- Joins a thin steel pipetting probe to its hose, and holds both in a carrier block.
- Datum: the block's underside. The block has a 7.1 mm bore, 12 mm deep, and an M3 set screw from the side at height 3.5.
- Probe: 1.6 mm outside, bonded in, with 94 mm left bare below.
- Hose: held by a flangeless M5 tube nut from above, whose ferrule seals on a flat floor 7.6 mm below the port's mouth.
- To reach a vial's floor, this part follows the probe through a 10 mm hole in a plate 10 thick, a 12 mm hole 4 thick, and 11 mm into a 5 mm bore. The block must stay above the plate.
- Axial force 45 N at peak. Blood, buffer and cleaner.
- 450 a year.

The way into the vial gives the length. Plate, lid and the dip into the narrow bore add up to 10 + 4 + 11 = 25 mm. I let the sleeve stand 27 mm out of the block, which keeps the block 2 mm off the plate.

The same way gives the outline. The last 12 mm taper from 4.4 to 2.6 mm and enter the 5 mm bore. A short cone then widens to 7 mm inside the 12 mm hole, and the straight part passes the plate.

It is turned from stainless 316, as liquid touches it. The probe sits in a 1.65 mm bore, bonded over 31 mm. At 45 N the bond sees 45 / (π × 1.6 × 31) = 0.3 MPa.

The probe ends flush with the port's floor, so the ferrule seals with no pocket for old sample. That floor lies at height 4.4, and the set screw presses on nearly solid metal, mostly below it, and not on the thread.

The part in build123d (millimetres):

```python
"""Probe sleeve."""

from build123d import *

LEAD_IN = 0.3


def lathe(profile):
    """A solid of revolution about z through the points (r, z)."""
    return Solid.revolve(Face(Wire.make_polygon([(r, 0, z) for r, z in profile])), 360, Axis.Z)


SLEEVE_L = 27
SLEEVE_D = 7
SLEEVE_SHANK = 12
PROBE_D = 1.6
PORT_DEEP, PORT_THREAD = 7.6, 6.2  # flat-bottomed M5 port for a flangeless tube nut


def sleeve_profile():
    r = SLEEVE_D / 2
    return [(1.3, -SLEEVE_L), (2.2, 12 - SLEEVE_L), (r, 15 - SLEEVE_L), (r, SLEEVE_SHANK - LEAD_IN), (r - LEAD_IN, SLEEVE_SHANK)]


r, thread, floor = PROBE_D / 2 + 0.025, SLEEVE_SHANK - PORT_THREAD, SLEEVE_SHANK - PORT_DEEP
with BuildPart() as sleeve:
    add(lathe([(r, -SLEEVE_L), *sleeve_profile(), (2.5, SLEEVE_SHANK), (2.5, thread), (2.1, thread), (2.1, floor), (r, floor)]))

result = sleeve.part
```
